A servo motor turns a long, thin shaft in line with it, inside a robot's elbow. The two must be joined so that the motor can be pulled off backwards without reaching inside. Measure forward from the motor's flange.

- Motor shaft: 24 mm, from a shoulder at 17 to its tip at 55. Its 8 mm wide key runs from 22 to 50 and stands 3 mm proud.
- Driven shaft: 17 mm, tip at 57, with a 6 mm cross hole at 69.
- A gear that turns at another speed ends at 86.
- Pinned to the driven shaft in the open. Both then enter the housing through a 256 mm mouth at its front, and the motor comes last, into a 110 mm opening at the rear.
- Peak torque 30 N m, up to 3,000 rpm, reversing.
- 600 a year.

One end must stay and the other must slide. A C45 sleeve, 65 mm long, does both: a 6 mm pin fixes it to the driven shaft, and an open slot takes the motor's key.

The slot is 8 mm wide, cut through the wall and out of the rear end, so the motor slides straight in. Its sides see about 2.2 kN from the key at 30 N m, roughly 37 MPa. The pin carries 30 / 0.017 = 1.8 kN at each shear plane.

The bores are 17 and 24 mm, with the step between the two shaft tips and 1 mm from each. The sleeve ends 1 mm short of the motor's shoulder and 3 mm short of the neighbouring gear.

The outside is 30 mm round the pin and 40 mm round the slot, where the wall is cut. It is turned from bar, slotted and cross-drilled.

CAD program (CadQuery, mm):

```python
"""Coupling. z = 0 is its front end, 83 mm forward of the motor's flange; +z points back to the motor."""

import cadquery as cq

FOREARM = 1305  # from the elbow's axis forward to the wrist's centre
CROSS_PIN = 6

CASE_REAR = 74
MOTOR_FACE = FOREARM + CASE_REAR
APEX = 212  # from the wrist's centre back to the point where the axes of its bevel gears meet
FLANGE_SHAFT = (APEX + 28, MOTOR_FACE - 57)
COUPLING = (1296, 1365)
MITRE_BORE = 17


def cut_keyseat(body, wide, floor, z0, z1):
    """A slot on +x of a shaft or hub, with its floor at a radius."""
    slot = (
        cq.Workplane("YZ", origin=(floor, 0, (z0 + z1) / 2))
        .slot2D(z1 - z0, wide, 90)
        .extrude(15)
    )
    return body.cut(slot)


COUPLING_PIN = 14
COUPLING_LONG, COUPLING_STEP = COUPLING[1] - COUPLING[0] - 4, FLANGE_SHAFT[1] + 1 - COUPLING[0]
COUPLING_PROFILE = [
    (MITRE_BORE / 2 + 0.5, 0),
    (14.5, 0),
    (15, 0.5),
    (15, COUPLING_STEP - 5),
    (19, COUPLING_STEP - 5),
    (20, COUPLING_STEP - 4),
    (20, COUPLING_LONG - 0.5),
    (19.5, COUPLING_LONG),
    (13, COUPLING_LONG),
    (12, COUPLING_LONG - 1),
    (12, COUPLING_STEP),
    (MITRE_BORE / 2, COUPLING_STEP),
    (MITRE_BORE / 2, 0.5),
]

body = cq.Workplane("XZ").polyline(COUPLING_PROFILE).close().revolve(360, (0, 0), (0, 1))
body = cut_keyseat(body, 8, 10, COUPLING_STEP - 2, COUPLING_LONG + 6)

cross_hole = (
    cq.Workplane("XZ", origin=(0, 0, COUPLING_PIN))
    .circle(CROSS_PIN / 2)
    .extrude(20, both=True)
)

result = body.cut(cross_hole)
```
